A robot joint sits in a cast Ø120 pipe elbow. The outer bend must come off so that a technician reaches the electronics. Datum: centre of the housing's mouth, Z inward, X along the side leg.
- Continue the elbow's skin: axes cross at z = 90, centre-line radius 17.
- Casting's edge: z = 84 behind x = −20, then an arc of radius 87.7 up to x = 65, z = 150.
- M3 threads at (−42, ±31, 84) in the rim and (45, ±38, 105) on lugs. The lugs have countersinks Ø7, 2 deep. The screws are M3x12 socket caps that seal under their heads.
- A soft bead needs a 1.8 mm gap, starting 1 mm inside the skin.
- Fixed screw heads, Ø4.5, reach z = 129.1 on a Ø64 circle at 0°, 120° and 240°.
- The casting may reach 80 °C. IP54, flame-retardant. 1,200 a year.

The cover carries no arm load, and 1,200 a year of a doubly curved shell pays for a mould. PC-ABS V0 meets the fire demand and takes paint. At 80 °C it has little heat in reserve, so a soak test is due.

The edge lies above the elbow's widest line all the way, so the shell draws off along Z. The wall is 2.5 mm. A 1 mm skirt hides the bead and stops 0.4 mm short of the casting.

Screws sit in Ø6.5 wells with 0.6° of draft. The sleeves under them stand on the casting, so the screws can't crush the bead beyond its 1.8 mm gap. At the lugs, cones 0.9 high enter the countersinks and centre the cover. At the rim, thin collars reach down through the bead.

The inner face passes the nearest fixed screw head by about 0.6 mm, so a thicker wall there would soon touch.

CAD program (CadQuery, mm):

```python
"""Large cover."""

import math
import cadquery as cq

CLEAR = 3.4
CAP_HEAD = 5.5  # ISO 4762
PLAY = 0.04  # off the radius of the cones under the sleeves
COVER_WALL = 2.5
SEAM = 0.4
SKIRT = 1
GASKET_GAP = 1.8
STOP_WALL = 1  # collars that carry the cover screws through the gasket
CONE_H = 0.9  # cones under the sleeves enter countersinks and wedge the cover against its gasket
SLEEVE_WALL, SLEEVE_FLOOR = 1.45, 2.2  # round the cover screws
SPOT_D = 10
SLEEVE_DRAFT = 0.6

r, main, side, bend = 60, 90, 87, 17  # radius, mouth to corner, corner to socket's end, centre-line radius
level, x0, x1, z1 = 84, -20, 65, 150  # level at z as far as x, then an arc up to x, z
heel_screw, lug_screw = (-42, 31), (45, 38)

seam_radius = ((x1 - x0) ** 2 + (z1 - level) ** 2) / (2 * (z1 - level))
well_d = CAP_HEAD + 1
cone_r = well_d / 2 + 0.25
sleeve = well_d + 2 * SLEEVE_WALL


def elbow(inset=0):
    """The upper half of a pipe elbow, inset from the skin: round the corner, then along X to the socket's end."""
    radius = r - inset
    heel = (
        cq.Workplane("XY", origin=(0, 0, main - bend))
        .moveTo(0, -radius)
        .threePointArc((-radius, 0), (0, radius))
        .close()
        .revolve(90, (bend, 0), (bend, 1))
    )
    side_leg = (
        cq.Workplane("YZ", origin=(bend, 0, main))
        .moveTo(-radius, 0)
        .threePointArc((0, radius), (radius, 0))
        .close()
        .extrude(side - bend)
    )
    return heel.union(side_leg)


def seam_height(x):
    return level + seam_radius - math.sqrt(seam_radius**2 - max(x - x0, 0) ** 2)


def above_seam(lift=0):
    """All that lies on the cover's side of the seam, by more than lift."""
    end = x0 + seam_radius - lift
    return (
        cq.Workplane("XZ")
        .moveTo(-200, level + lift)
        .lineTo(x0, level + lift)
        .tangentArcPoint((end, level + seam_radius), relative=False)
        .lineTo(end, 300)
        .lineTo(-200, 300)
        .close()
        .extrude(200, both=True)
    )


def ear(x, y, z, width):
    """A round-ended tongue from a screw to the wall: straight out from the axis."""
    return (
        cq.Workplane("XY", origin=(x, y, z))
        .transformed(rotate=(0, 0, math.degrees(math.atan2(y, x))))
        .center(15, 0)
        .slot2D(30 + width, width)
    )


def spot(x, y, z, width):
    return cq.Workplane("XY", origin=(x, y, z)).circle(width / 2)


# The cover screws: x, y, the height of their seat on the casting
(hx, hy), (lx, ly) = heel_screw, lug_screw
lug_z = math.floor(seam_height(lx - SPOT_D / 2)) - 2
in_rim = [(hx, y, level) for y in (-hy, hy)]
free = [(lx, y, lug_z) for y in (-ly, ly)]

room = elbow(COVER_WALL)
for x, y, z in in_rim:
    room = room.cut(ear(x, y, z, sleeve).extrude(70, taper=-SLEEVE_DRAFT))

rebate = elbow(SKIRT).cut(above_seam(GASKET_GAP))

below = cq.Workplane("XY").box(700, 300, 380).cut(above_seam(SEAM)).union(rebate).union(room)
for x, y, z in free:
    below = below.cut(spot(x, y, z, sleeve).extrude(90, taper=-SLEEVE_DRAFT))
    below = below.cut(
        cq.Workplane(obj=cq.Solid.makeCone(cone_r - PLAY - CONE_H, cone_r - PLAY, CONE_H, cq.Vector(x, y, z - CONE_H)))
    )
for x, y, z in in_rim:
    below = below.cut(spot(x, y, z, CLEAR + 2 * STOP_WALL).extrude(GASKET_GAP + 1))

cover = elbow().cut(below)
for x, y, z in in_rim + free:
    # The drafted wells that the cover screws are sunk in
    head_seat = z + SLEEVE_FLOOR + GASKET_GAP
    cover = cover.cut(spot(x, y, head_seat, well_d).extrude(90, taper=-SLEEVE_DRAFT))
    cover = cover.cut(spot(x, y, z, CLEAR).extrude(4, both=True))

result = cover
```
